At 3,000 rpm this impeller should move about 2.2 litres of pool water a second through a round bore 51.6 mm wide, always forward, away from the motor. Seen from the shaft's free end, it turns clockwise. It sits directly on a motor shaft that gives 0.06 N m, and 0.1 N m at its peak. From the shaft's shoulder, the seat runs back 11.2 mm, 4 mm across with a flat 1.5 mm from the axis; forward of it an M3 end 7.2 mm long takes a locknut 4 mm high. Fixed parts begin 13 mm behind the shoulder and 8.3 mm ahead of it. Sand and chlorine pass through.

The flow asks for about 1.1 m/s through the bore. A pitch of 45 mm at 50 turns a second gives 2.25 m/s, which leaves half for slip.

Four blades of 72° each cover 288° of the circle. Seen along the axis they never overlap, so a plain two-part mould with a winding parting line can make them. Measured along the axis, the blades are 2.4 mm thick in their middle and 1 mm at both edges, to disturb the water less. Square to their faces that is about 2.3 and 1 mm at the tip, but only 1.4 and 0.6 mm at the hub, where they climb at 55°. They are 49 mm across and leave 1.3 mm to the bore, so grit can pass.

PP with 30 % glass stays stiff in water and isn't harmed by chlorine at pool strength.

The 10 mm hub has a D-shaped bore that fits the flat. At peak torque the flat's edge presses with about 100/1.3 = 77 N along 11 mm. Ahead of the bore a 2.5 mm web lies between shoulder and locknut, so the nut clamps solid material. The M3 hole through it is drilled.

CAD program (build123d, mm):

```python
"""Impeller. The flat drives it; a locknut holds it on the shaft's shoulder.

z runs forward along the shaft's axis; the shoulder lies at z = 93.5.
"""

import math
from build123d import *

draft = 1.0
hub_seat_d = 4
shaft_flat = 1.5
shaft_step_s = 93.5
shaft_thread = 3
impeller_r, impeller_hub, impeller_s, blade_s, blade_count, blade_sweep, blade_pitch = 24.5, 10, (82.5, 96), 90, 4, 72, 45
blade_thick, blade_edge, hub_chamfer_d = 2.4, 1, 4.2


def sin(angle):
    return math.sin(math.radians(angle))


def cos(angle):
    return math.cos(math.radians(angle))


def tan(angle):
    return math.tan(math.radians(angle))


def polar(radius, angle):
    return radius * cos(angle), radius * sin(angle)


def post(d, z0, z1, at=(0, 0), slope=draft):
    """A round boss or core, d across at z0 and narrowing toward z1."""
    plane, height = Plane((*at, z0), x_dir=(1, 0, 0), z_dir=(0, 0, z1 - z0)), abs(z1 - z0)
    return Solid.make_cone(d / 2, d / 2 - height * tan(slope), height, plane) if slope else Solid.make_cylinder(d / 2, height, plane)


def blade():
    """One blade: a screw surface, thickest in its middle and thin at both edges."""
    sections = []
    for t in (k / 4 for k in range(-4, 5)):
        angle, half = blade_sweep / 2 * t, (blade_thick - (blade_thick - blade_edge) * t ** 2) / 2
        s = blade_s + blade_pitch * angle / 360
        sections.append(Wire.make_polygon([(*polar(r, angle), s + rise) for r, rise in ((impeller_hub / 2 - 1, -half), (impeller_r, -half), (impeller_r, half), (impeller_hub / 2 - 1, half))]))
    return Solid.make_loft(sections)


def blade_line(radius, level=None):
    """The line that winds through all the blades, where the hub is widest; or its plan, at a level."""
    half, step = blade_sweep / 2 + 3, 360 / blade_count
    spot = lambda k, angle, rise: (*polar(radius, k * step + angle), level or blade_s + blade_pitch * rise / 360)
    along = lambda k: Edge.make_spline([spot(k, half * t, half * t) for t in (-1, -0.75, -0.5, -0.25, 0, 0.25, 0.5, 0.75, 1)])
    between = lambda k: Edge.make_line(spot(k, half, half), spot(k + 1, -half, -half))
    return Wire([edge(k) for k in range(blade_count) for edge in (along, between)])


low, high = impeller_s
with BuildPart() as impeller:
    radius = impeller_hub / 2
    add(Solid.make_loft([blade_line(radius - 0.3, low), blade_line(radius), blade_line(radius - 0.3, high)], ruled=True))
    add([Rot(0, 0, 360 * k / blade_count) * blade() for k in range(blade_count)])
    with BuildSketch(Plane.XY.offset(low)):
        Circle(hub_seat_d / 2 + 0.15)
        with Locations((shaft_flat + 0.17, 0)):
            Rectangle(2, 6, align=(Align.MIN, Align.CENTER), mode=Mode.SUBTRACT)
    extrude(amount=shaft_step_s - low, taper=0.55, mode=Mode.SUBTRACT)
    add([post(hub_seat_d + 1, low, low + 0.9, slope=45), post(shaft_thread + 0.1, shaft_step_s, high, slope=0), post(hub_chamfer_d, high, high - 0.8, slope=45)], mode=Mode.SUBTRACT)

result = impeller.part
```
